Design the upright that guides and holds down a suspension spring in an indoor robot; heights count from the top of the 6 mm base plate on which it stands, over a 6.6 mm hole. The tail of a swinging arm surrounds it with a slot 11.5 mm wide, its underside at 55 mm, falling 18.5 mm and rising 25; the spring sits on the arm at 65 mm, is 90 mm long as fitted, and is held from above by a 3 mm cup and an 11.4 mm high M10 lock nut that sets its force. An 8 mm rubber sleeve, 18 mm across, must catch the arm at its lowest point, the pull reaches 400 N, the ceiling is at 183 mm, and 6,000 are needed a year.

One turned piece does three jobs here: post, stop and adjuster. Free-cutting steel bar suits the threads and the long turned length, and zinc plating keeps off rust.

The foot is an 18 mm shoulder, 28 mm high. With the 8 mm rubber on it the stop stands at 36 mm, just under the arm's lowest point of 55 - 18.5 = 36.5 mm. Above it the rod is 10 mm thick, which leaves 0.75 mm a side in the slot and suits the M10 nut. Spring, cup and nut end at 65 + 90 + 3 + 11.4 = 169.4 mm, so the rod is 173 mm long and the nut's locking ring is fully engaged.

An M6 thread, 14 mm deep, takes a screw through the base plate. A 4 mm cross hole at 45 mm lies between rubber and arm; a pin in it keeps the rod from turning while the nut is set. That hole is the weakest section, with 40 mm² left: 400/40 = 10 MPa.

CAD program (build123d, mm):

```python
"""Spring rod."""

from build123d import *

Z_BASE = 31
BASE_T = 6
Z_FLOOR = Z_BASE + BASE_T
END_THREAD = 14
END_BORE = 17
ROD_D = 10
ROD_SHOULDER = 65
ROD_TOP = 210
TOMMY_D = 4
TOMMY_Z = 45
STOP_D = 18
CUT = Mode.SUBTRACT


def rounds(d, z0, z1, points=((0, 0),), mode=Mode.ADD):
    with Locations(*[(x, y, (z0 + z1) / 2) for x, y in points]):
        Cylinder(d / 2, abs(z1 - z0), mode=mode)


with BuildPart() as part:
    rounds(STOP_D, 0, ROD_SHOULDER - Z_FLOOR)
    rounds(ROD_D, 0, ROD_TOP - Z_FLOOR)
    chamfer(part.edges().group_by(Axis.Z)[-1], 1)
    rounds(6, 0, END_THREAD, mode=CUT)
    rounds(5, 0, END_BORE, mode=CUT)
    with Locations(Plane.XZ.location):  # a pin holds the rod here while its nut is set
        rounds(TOMMY_D, -STOP_D, STOP_D, [(0, TOMMY_Z)], CUT)

result = part.part
```
